A floor robot looks down for stair edges with an infrared emitter and a receiver. I need the window that keeps dust and mop water away from them, 150,000 a year.

Datum: the lower face of its opening in the floor pan, at the opening's centre. The opening is 7.6 by 26.1 mm with 2 mm corners, widens upward by 0.6 degrees a side, and ends in a flat rim 7.9 mm up. A circuit board comes down to 8.9 mm and is screwed there; it should hold the window in. Stay within 15 mm of the centre lengthwise, because of the screw boss. Above the rim, stay within 4.1 mm of it crosswise too: at the front window the wall of the caster's socket stands there.

A black hood stands loose in the window, and the board shuts it in: two tubes, 5.1 by 6.5 mm outside at the board, centred 4 mm either side of the middle. They taper by 0.6 degrees a side on the way down, and have a 0.35 mm chamfer round the outside of the foot. I will cut them to end on your inner floor. A bridge joins them, 3 mm wide, 2 mm long and 1 mm thick, level with the board's face. No light may pass from one tube to the other above that floor.

The window has to pass infrared, survive wiping and drop in from above, so I mould it in clear polycarbonate. It is a cup 7.5 by 26 mm with the same 0.6 degree taper as the opening, which leaves 0.05 mm a side.

A flange 1 mm thick lands on the rim at 7.9 mm and fills the space up to the board, so the board clamps it without a screw or glue. It reaches 1.2 mm past the wall at each end, where there is room, but less than 0.2 mm along each side.

The floor is 1.1 mm thick and the outer walls are 1.2 mm. Inside are two pockets, one for each tube, with a 1.2 mm web between them. The tubes go right down to the floor, so only that thin floor can carry stray light across. The web's top is cut down by 1.1 mm, so that the hood's 1 mm bridge lies below the board. The pockets' bottom edges are rounded.

The model, in build123d:

```python
"""Cliff lens."""

import math
from build123d import *

LEFT, RIGHT = 1, -1
SIDES = (LEFT, RIGHT)
DRAFT = 0.6
COVE = 1  # radius that rounded() takes when none is given
CLIFF_LENS = (7.5, 26)
CLIFF_Z = 18.1
CLIFF_TOP = 26
LENS_T = 1.1


def flat(edges):
    face = Face(Wire(edges))
    return face if face.normal_at().Z > 0 else Face(Wire([e.reversed() for e in reversed(edges)]))


def polygon(corners, r=0):
    """A closed outline through corners (x, y) or (x, y, radius)."""
    points, ends = [Vector(*c[:2]) for c in corners], []
    for k, (here, corner) in enumerate(zip(points, corners)):
        radius = corner[2] if len(corner) > 2 else r
        back, on = (points[k - 1] - here).normalized(), (points[(k + 1) % len(points)] - here).normalized()
        half = math.radians(back.get_angle(on)) / 2
        run = radius / math.tan(half)
        ends.append((here + back * run, here + (back + on).normalized() * (radius / math.sin(half) - radius) if radius else None, here + on * run))
    edges = []
    for (a, middle, b), following in zip(ends, ends[1:] + ends[:1]):
        edges += [Edge.make_three_point_arc(a, middle, b)] if middle is not None else []
        edges += [Edge.make_line(b, following[0])] if (b - following[0]).length > 1e-6 else []
    return flat(edges)


def rect(x0, x1, y0, y1, r=0):
    (x0, x1), (y0, y1) = sorted((x0, x1)), sorted((y0, y1))
    return polygon([(x0, y0), (x1, y0), (x1, y1), (x0, y1)], r)


def centred(at, length, width, r=0):
    return rect(at[0] - length / 2, at[0] + length / 2, at[1] - width / 2, at[1] + width / 2, r)


def prism(sketch, z0, z1, draft=DRAFT, on=Plane.XY):
    """The sketch extruded from z0 to z1, its sides leaning in on the way by the draft."""
    solids = []
    for face in sketch.faces():
        solid = Solid.extrude(face.moved(Location((0, 0, z0))), (0, 0, z1 - z0))
        if draft:
            sides = [f for f in solid.faces() if abs(f.normal_at().Z) < 0.5]
            solid = solid.draft(sides, Plane(origin=(0, 0, z0), z_dir=(0, 0, math.copysign(1, z1 - z0))), draft)
        solids.append(solid.moved(on.location))
    return solids[0] if len(solids) == 1 else Compound(solids)


def level(shape, z):
    """Its edges that lie at that height."""
    return [e for e in shape.edges() if all(abs((e @ t).Z - z) < 0.01 for t in (0, 0.5, 1))]


def rounded(solid, z, r=COVE):
    """The solid with its edges at that height rounded."""
    return solid.fillet(r, level(solid, z))


def pad(sketches, z0, z1, draft=DRAFT, on=Plane.XY, mode=Mode.ADD):
    add([prism(s, z0, z1, draft, on) for s in (sketches if isinstance(sketches, list) else [sketches])], mode=mode)


def pocket(sketches, mouth, floor, draft=DRAFT, on=Plane.XY):
    pad(sketches, mouth, floor, draft, on, Mode.SUBTRACT)


def remove(*solids):
    add(list(solids), mode=Mode.SUBTRACT)


(width, length), height = CLIFF_LENS, CLIFF_TOP - CLIFF_Z
with BuildPart() as lens:
    pad(centred((0, 0), width, length, 2), 0, height, -0.6)
    pad(centred((0, 0), width + 0.5, length + 2.6, 2), height, height + 1, 0)
    cells = [rect(LENS_T - width / 2, width / 2 - LENS_T, side * 0.6, side * (length / 2 - LENS_T), 0.9) for side in SIDES]
    remove(*(rounded(prism(cell, height + 1, LENS_T), LENS_T, LENS_T / 2) for cell in cells))
    pocket(centred((0, 0), width - 2 * LENS_T - 0.1, 4), height + 1, height - 0.1, 0)

result = lens.part
```
